This is the backbone of a robot's vertical axis. Datum: the middle of the upper arm's screw row, at the plate's front face.

- Two arms hold it from behind. Upper: M4 at ±14 and ±38, projecting 5 mm dowels at ±26. Lower, 126 mm down: M4 at ±16 and ±32.
- A slide runs 31 mm in front, on blocks 13 mm high over two MGN12 rails, 158 mm long, 54 mm apart, centred 2 mm down.
- Motor behind, 124.5 mm up: 57 mm square, pilot 38.1 mm, M4 on a 47.14 mm square, mounting wall 5 mm. Idler axis 93 mm down, with a tensioning screw below.
- Slide buffers, 40.5 mm left and 10 mm in front, need stops 37 mm down and 108 mm up.
- A 14 mm cable chain, 38.5 mm right, bends through the plate from 60 to 143 mm up.
- Cover inside width: 93.6 mm, screwed at the sides with M3, 93 mm down and 48 and 150 mm up.
- Also screwed on, in front: the idler's holder, M4 at ±18, 100 mm down; a home switch, M3 18 mm left, 81 and 100 mm up, its lead through a 6 mm hole midway. Behind: the chain's fixed end, M3 43 and 53 mm up. From below: the idler's guard, M3 at ±8.
- Loads: weight 54 N, belt 157 N, stop 160 N.
- 200 a year.

Rails, motor, idler and stops must keep their places to one another, so I mill all their seats into one piece of 6061-T6. Ribs, rail seats and the holes in the front face come from one set-up; the motor's pocket and the dowel holes are cut from the back.

The slide runs 31 mm out and its blocks take 13, so the rail seats stand on ribs 18 mm high. The plate itself is 8 mm thick, enough for counterbored M4 heads and for M3 threads in its edges, where the cover is screwed on. Behind the motor's seat it is pocketed to 5 mm.

The two stops are lugs 10 mm thick. On the upper one, 160 N acts 10 mm from the plate: 1.6 N m on a root 13.7 mm wide is 7 MPa. The lower lug grows out of the left rib. A third lug near the foot takes the tensioning screw.

A notch open to the right edge lets the chain's bend travel through.

The model, in FreeCAD:

```python
"""Z plate. Ribs for the rails, two stop lugs, the jack screw's lug, the motor's seat, and a notch in which the drag chain's bend travels.
x runs to the right from the plate's middle, y to the rear and z up from the robot's origin; the brief's datum is at (0, 186, 473)."""

import math
import FreeCAD as App
import Part
from FreeCAD import Vector

DOWN, RIGHT, FRONT, BACK = Vector(0, 0, -1), Vector(1, 0, 0), Vector(0, -1, 0), Vector(0, 1, 0)
SIDES = (-1, 1)
PLATE = 8
THREAD = {3: (0.5, 2.5, 3.4, 6), 4: (0.7, 3.3, 4.5, 8)}  # pitch, tap drill, clearance, counterbore
DOWEL = 5
SLIP = DOWEL + 0.03
WALL, MOVER_H = 5, 31
MOTOR_W = 57
MOTOR_PCD = 47.14
MOTOR_PILOT = 38.1
MOTOR_SEAT = MOTOR_PILOT + 0.1
MOTOR_HOLES = [(a * MOTOR_PCD / 2, b * MOTOR_PCD / 2) for a in SIDES for b in SIDES]
HOLDER_SLOTS = [(7, s * 18) for s in SIDES]
JACK_H = 9
SWITCH_V = -18
SWITCH_PITCH = 19
Z_BUFFER_LENGTH = 10
MGN12_W, MGN12_PITCH, MGN12_TOP = 12, 25, 13
Z_CHAIN_W, Z_CHAIN_SCREWS = 14, (4.5, 14.5)
Z_CHAIN_X, Z_CHAIN_BEND, Z_CHAIN_RUN = 38.5, 534.5, 23
BEAM_Z = (365, 455)
ARM_T = 10
ARM_Y = (194, 275)
UPPER_ARM_Z, LOWER_ARM_Z = BEAM_Z[1] + MGN12_TOP, BEAM_Z[0] - MGN12_TOP - ARM_T
UPPER_ARM_SCREWS = [(x, UPPER_ARM_Z + ARM_T / 2) for x in (-38, -14, 14, 38)]
ARM_DOWELS = [(s * 26, UPPER_ARM_Z + ARM_T / 2) for s in SIDES]
LOWER_ARM_SCREWS = [(x, LOWER_ARM_Z + ARM_T / 2) for x in (-32, -16, 16, 32)]
Z_TRAVEL = 105
Z_FACE_Y, Z_PLATE_Z, Z_PLATE_HALF = ARM_Y[0] - PLATE, (341, 628), 46.7
Z_RAIL_X = 27
Z_RAIL_Z = 471
Z_RAIL_L = 158
Z_RIB = MOVER_H - MGN12_TOP
SLIDE_HALF = 42
GUARD_SCREWS = [(s * 8, ARM_Y[0] - PLATE / 2) for s in SIDES]
Z_CLAMP_Z, Z_JACK_Z = 456, 344
DOG_L = 20
Z_COVER_SCREW_Z, CHAIN_NOTCH_TOP = (380, 521, 623), 618
Z_MOTOR_Z, Z_SPAN, Z_SWITCH = 597.5, 217.5, 34


def shape(points):
    """A face in XZ from corners (x, z) or (x, z, radius)."""
    corners, stops = [Vector(p[0], 0, p[1]) for p in points], []
    for k, p in enumerate(points):
        here = corners[k]
        if len(p) == 2 or not p[2]:
            stops.append([here])
            continue
        a = (corners[k - 1] - here).normalize()
        b = (corners[(k + 1) % len(points)] - here).normalize()
        half = a.getAngle(b) / 2
        stops.append([here + a * (p[2] / math.tan(half)),
                      here + (a + b).normalize() * (p[2] / math.sin(half) - p[2]),
                      here + b * (p[2] / math.tan(half))])
    edges = []
    for this, following in zip(stops, stops[1:] + stops[:1]):
        if len(this) == 3:
            edges.append(Part.Arc(*this).toShape())
        if (this[-1] - following[0]).Length > 1e-6:
            edges.append(Part.makeLine(this[-1], following[0]))
    return Part.Face(Part.Wire(edges))


def rect(x0, x1, z0, z1, r=0):
    return shape([(x0, z0, r), (x1, z0, r), (x1, z1, r), (x0, z1, r)])


def symmetric(half):
    """Corners of the right half, followed by their mirror images."""
    return half + [(-p[0], *p[1:]) for p in reversed(half)]


def pad_y(face, y0, y1):
    """Extrudes a face in XZ from y0 to y1."""
    return face.translated(Vector(0, y0, 0)).extrude(Vector(0, y1 - y0, 0))


def drill(points, way, d, depth, through=True, thread=0, thread_depth=0, counterbore=None, countersink=0):
    """Holes that enter at the points from the given way; a blind one ends in the drill's point."""
    profile = [(thread, 0), (thread, -thread_depth)] if thread else []
    if counterbore:
        profile = [(counterbore[0], 0), (counterbore[0], -counterbore[1])]
    if countersink:
        profile = [(countersink, 0), (d, (d - countersink) / 2)]
    if not thread or thread_depth < depth:
        top = profile[-1][1] if profile else 0
        if not profile or profile[-1][0] != d:
            profile.append((d, top))
        profile.append((d, -depth))
    profile = [(0, 0), *profile, (0, -depth - (0 if through else 0.3 * d))]
    tool = shape([(p[0] / 2, p[1]) for p in profile]).revolve(Vector(0, 0, 0), Vector(0, 0, 1), 360)
    turn = App.Rotation(Vector(0, 0, 1), way)
    return [tool.transformed(App.Placement(p, turn).toMatrix()) for p in points]


def clear(points, way, m, depth):
    return drill(points, way, THREAD[m][2], depth)


def tap(points, way, m, depth, through=False):
    return drill(points, way, THREAD[m][1], depth if through else depth + 2.5 * THREAD[m][0], through, m, depth)


def counterbore(points, way, m, depth, sunk):
    return drill(points, way, THREAD[m][2], depth, counterbore=(THREAD[m][3], sunk))


def ream(points, way, d, depth, through=True):
    return drill(points, way, d, depth, through, countersink=d + 0.8)


def at_z(points, z):
    return [Vector(x, y, z) for x, y in points]


def at_y(points, y):
    return [Vector(x, y, z) for x, z in points]


def at_x(points, x):
    return [Vector(x, y, z) for y, z in points]


def on_wall(points):
    """Points (distance below the motor's axis, x) on the plate's front face."""
    return [Vector(b, Z_FACE_Y, Z_MOTOR_Z - a) for a, b in points]


def rail_holes(pitch, length):
    count = int((length - 12) // pitch) + 1
    return [pitch * (k - (count - 1) / 2) for k in range(count)]


def wall_holes():
    """The seats of motor, idler holder and home switch in the plate."""
    holes = [Part.makeCylinder(MOTOR_SEAT / 2, WALL, Vector(0, Z_FACE_Y, Z_MOTOR_Z), BACK)]
    holes += tap(on_wall(MOTOR_HOLES), FRONT, 4, WALL, True)
    holes += tap(on_wall([(a + Z_SPAN, b) for a, b in HOLDER_SLOTS]), FRONT, 4, PLATE, True)
    holes += tap(on_wall([(Z_SWITCH + s * SWITCH_PITCH / 2, SWITCH_V) for s in SIDES]), FRONT, 3, PLATE, True)
    holes += drill(on_wall([(Z_SWITCH, SWITCH_V)]), FRONT, 6, PLATE)
    return holes


Z_RAIL_SCREWS = [(s * Z_RAIL_X, Z_RAIL_Z + z) for s in SIDES for z in rail_holes(MGN12_PITCH, Z_RAIL_L)]
Z_CHAIN_FIXED = [(Z_CHAIN_X, Z_CHAIN_BEND - Z_CHAIN_RUN + a) for a in Z_CHAIN_SCREWS]
Z_STOPS = (Z_CLAMP_Z - DOG_L / 2 - Z_BUFFER_LENGTH, Z_CLAMP_Z + DOG_L / 2 + Z_BUFFER_LENGTH + Z_TRAVEL)

(low, high), half, back, motor = Z_PLATE_Z, Z_PLATE_HALF, ARM_Y[0], Z_MOTOR_Z
inner, outer, a, b = Z_RAIL_X - 7, Z_RAIL_X + MGN12_W / 2, Z_RAIL_Z - Z_RAIL_L / 2, Z_RAIL_Z + Z_RAIL_L / 2

plate = pad_y(shape(symmetric([(SLIDE_HALF, low, 2), (SLIDE_HALF, 360, 10), (half, 368, 10), (half, high, 2)])), Z_FACE_Y, back)
left_rib = shape([(-inner, a), (-inner, b), (-outer, b), (-outer, Z_STOPS[0], 3.5), (-half, Z_STOPS[0]),
                  (-half, Z_STOPS[0] - 10), (-outer, Z_STOPS[0] - 10, 3.5), (-outer, a)])
ribs = [pad_y(face, Z_FACE_Y - Z_RIB, Z_FACE_Y)
        for face in (rect(inner, outer, a, b), left_rib, rect(-half, -outer, Z_STOPS[1], Z_STOPS[1] + 10))]
jack_lug = pad_y(rect(-7, 7, Z_JACK_Z, Z_JACK_Z + 8, 1), Z_FACE_Y - JACK_H - 5, Z_FACE_Y)
part = plate.multiFuse(ribs + [jack_lug]).removeSplitter()

motor_recess = pad_y(rect(-MOTOR_W / 2 - 0.5, MOTOR_W / 2 + 0.5, motor - MOTOR_W / 2 - 0.5, high + 10, 5), Z_FACE_Y + WALL, back)
chain_notch = pad_y(rect(Z_CHAIN_X - Z_CHAIN_W / 2 - 1, half + 10, Z_CHAIN_BEND - 3, CHAIN_NOTCH_TOP, 3.5), Z_FACE_Y - Z_RIB, back)
part = part.cut(motor_recess).cut(chain_notch)

holes = wall_holes()
holes += tap(at_y(Z_RAIL_SCREWS, Z_FACE_Y - Z_RIB), FRONT, 3, 7.5)
holes += counterbore(at_y(UPPER_ARM_SCREWS + LOWER_ARM_SCREWS, Z_FACE_Y), FRONT, 4, PLATE, 4.4)
holes += ream(at_y(ARM_DOWELS, back), BACK, SLIP, PLATE, False)
holes += tap(at_y(Z_CHAIN_FIXED, back), BACK, 3, PLATE, True)
holes += clear([Vector(0, Z_FACE_Y - JACK_H, Z_JACK_Z)], DOWN, 4, 8)
holes += tap(at_z(GUARD_SCREWS, low), DOWN, 3, 6)
for s in SIDES:
    holes += tap(at_x([(back - PLATE / 2, z) for z in Z_COVER_SCREW_Z], s * half), RIGHT * s, 3, 6)

result = part.cut(holes).removeSplitter()
Part.show(result)
```
